The right-hand door of a cabinet opening 810 mm high and 610 mm wide carries the lock for both doors, lets in cooling air and swings 180 degrees. From the opening's centre and the front plane, two hinges have M5 studs 292.5 mm to the right, at 281 and 309 mm up and down; the lock's spindle sits 53 mm right and 25 mm up, with a 100 x 22 mm body centred 37 mm below it and M5 studs 24 mm above and 97 mm below. Two 8 mm rods leave the door at top and bottom, 53 mm right and 15 mm deep, swaying 1.5 mm; the left door's edge stands 3 mm left of centre, and its lip passes behind this door from 17.5 mm deep. The door's earth wire ends on an M5 self-clinching stud, pressed into a 5 mm hole in the bottom edge, 280 mm right and 12.5 mm deep. It works indoors, bears its own weight and the lock's forces, and is needed 6,000 times a year.

A folded pan of 1.2 mm DC01 steel gives a light door with stiff edges, and punching makes slots and lock cut-outs in one setting.

- **Size.** At 804 x 299 mm it has a 3 mm gap at the frame and 6 mm to the other door.
- **Edges.** Top, bottom and hinge side are folded 25 mm deep, and top and bottom return by 12 mm for stiffness. The meeting edge is only 17 mm deep, so the other door's lip passes behind it with 0.5 mm to spare.
- **Air.** Two columns of 33 slanted slots, 28 x 5 mm, open about 8,900 mm². The plain strip between the columns leaves room for a stiffener.
- **Lock.** The window has 0.5 mm of play on the lock's body. The rods pass through 9 x 12 mm windows in the top and bottom edges, wider sideways because the rods sway.
- **Hinges.** Holes of 6.6 mm on M5 studs let the fitter set the gaps.

CAD program (FreeCAD, mm):

```python
"""Lock door.

The origin is the middle of the door's outer face, 152.5 mm right of the opening's centre;
x points up, y to the right and z into the cabinet.
"""

import math

import FreeCAD as App
import Part
from FreeCAD import Vector

WIDTH = 700
OPEN_H = 810
BAR = 45
T = 1.2
OPEN_W = WIDTH - 2 * BAR
M5_HOLE = 5.5
M6_HOLE = 6.6
STUD_HOLE = 5
GAP, DOOR_DEEP, DOOR_RETURN = 3, 25, 12
DOOR = (OPEN_H - 2 * GAP, OPEN_W / 2 - 2 * GAP)
DOOR_X = OPEN_W / 4
MEET_DEEP = 17
SLOT, SLOT_ANGLE, SLOT_PITCH, SLOT_COUNT, SLOT_XS = (28, 5), 45, 19, 33, (116, 216)
HINGE_X = OPEN_W / 2 - GAP / 2
HINGE_Z = 295
HINGE_STUD_AT = 11
HINGE_STUD_ZS = (-14, 14)
LOCK_X = 53
LOCK_Z = 25
LOCK_CUT = (100, 22)
LOCK_CUT_AT = -37
LOCK_STUDS = (24, -97)
ROD_AT = 15
ROD_WINDOW = (9, 12)
DOOR_EARTH_X = 280
BOTH = (1, -1)

LOCK_DOOR_LEGS = {90: (DOOR_DEEP,), 270: (MEET_DEEP,), 0: (DOOR_DEEP, -DOOR_RETURN), 180: (DOOR_DEEP, -DOOR_RETURN)}


def bend(start, end, centre):
    """A quarter circle from start to end."""
    middle = centre + (start - centre + end - centre) * math.sqrt(0.5)
    return Part.Arc(start, middle, end).toShape()


def flange(out, t, length, height, lip=0):
    """A flange along y, with its outside at x = out."""

    def at(x, z):
        return Vector(x, -length / 2, z)

    def lines(*points):
        return [Part.LineSegment(a, b).toShape() for a, b in zip(points, points[1:])]

    foot = at(out - 2 * t, 2 * t)
    edges = lines(at(out - 2 * t, t), at(out - 2 * t - 1, t), at(out - 2 * t - 1, 0), at(out - 2 * t, 0))
    edges.append(bend(at(out - 2 * t, 0), at(out, 2 * t), foot))
    if lip:
        top = at(out - 2 * t, height - 2 * t)
        edges += lines(at(out, 2 * t), at(out, height - 2 * t))
        edges.append(bend(at(out, height - 2 * t), at(out - 2 * t, height), top))
        edges += lines(
            at(out - 2 * t, height),
            at(out + lip, height),
            at(out + lip, height - t),
            at(out - 2 * t, height - t),
        )
        edges.append(bend(at(out - 2 * t, height - t), at(out - t, height - 2 * t), top))
        edges += lines(at(out - t, height - 2 * t), at(out - t, 2 * t))
    else:
        edges += lines(at(out, 2 * t), at(out, height), at(out - t, height), at(out - t, 2 * t))
    edges.append(bend(at(out - t, 2 * t), at(out - 2 * t, t), foot))
    return Part.Face(Part.Wire(edges)).extrude(Vector(0, length, 0))


def slot(length, width, height):
    """An upright slot along x, centred on the origin."""
    r = width / 2
    end = length / 2 - r
    edges = [
        Part.LineSegment(Vector(-end, -r, 0), Vector(end, -r, 0)).toShape(),
        Part.Arc(Vector(end, -r, 0), Vector(end + r, 0, 0), Vector(end, r, 0)).toShape(),
        Part.LineSegment(Vector(end, r, 0), Vector(-end, r, 0)).toShape(),
        Part.Arc(Vector(-end, r, 0), Vector(-end - r, 0, 0), Vector(-end, -r, 0)).toShape(),
    ]
    return Part.Face(Part.Wire(edges)).extrude(Vector(0, 0, height))


flat = [side - 4 * T for side in DOOR]
sheet = Part.makeBox(flat[0], flat[1], T, Vector(-flat[0] / 2, -flat[1] / 2, 0))
flanges = []
for way, leg in LOCK_DOOR_LEGS.items():
    out, length = (DOOR[1] / 2, flat[0]) if way % 180 else (DOOR[0] / 2, flat[1])
    flanges.append(flange(out, T, length, *leg).rotated(Vector(0, 0, 0), Vector(0, 0, 1), way))
sheet = sheet.multiFuse(flanges).removeSplitter()

# vents
vent = slot(*SLOT, T).rotated(Vector(0, 0, 0), Vector(0, 0, 1), SLOT_ANGLE)
for x in SLOT_XS:
    vents = [
        vent.translated(Vector((i - (SLOT_COUNT - 1) / 2) * SLOT_PITCH, x - DOOR_X, 0))
        for i in range(SLOT_COUNT)
    ]
    sheet = sheet.cut(vents)

# hinge studs
studs = [(s * HINGE_Z + z, HINGE_X - HINGE_STUD_AT - DOOR_X) for s in BOTH for z in HINGE_STUD_ZS]
sheet = sheet.cut([Part.makeCylinder(M6_HOLE / 2, T, Vector(x, y, 0)) for x, y in studs])

# door earth
earth = Part.makeCylinder(
    STUD_HOLE / 2,
    2 * T,
    Vector(-DOOR[0] / 2, DOOR_EARTH_X - DOOR_X, DOOR_DEEP / 2),
    Vector(1, 0, 0),
)
sheet = sheet.cut(earth)

# lock
lock = Vector(LOCK_Z, LOCK_X - DOOR_X, 0)
cut_x, cut_y = LOCK_CUT[0] + 0.5, LOCK_CUT[1] + 0.5
lock_cut = Part.makeBox(cut_x, cut_y, T, lock + Vector(LOCK_CUT_AT - cut_x / 2, -cut_y / 2, 0))
lock_studs = [Part.makeCylinder(M5_HOLE / 2, T, lock + Vector(x, 0, 0)) for x in LOCK_STUDS]
sheet = sheet.cut([lock_cut] + lock_studs)

# rod windows, through both end walls
rod_windows = Part.makeBox(
    DOOR[0] + 2,
    ROD_WINDOW[1],
    ROD_WINDOW[0],
    Vector(-DOOR[0] / 2 - 1, LOCK_X - DOOR_X - ROD_WINDOW[1] / 2, ROD_AT - ROD_WINDOW[0] / 2),
)
sheet = sheet.cut(rod_windows)

result = sheet
Part.show(result)
```
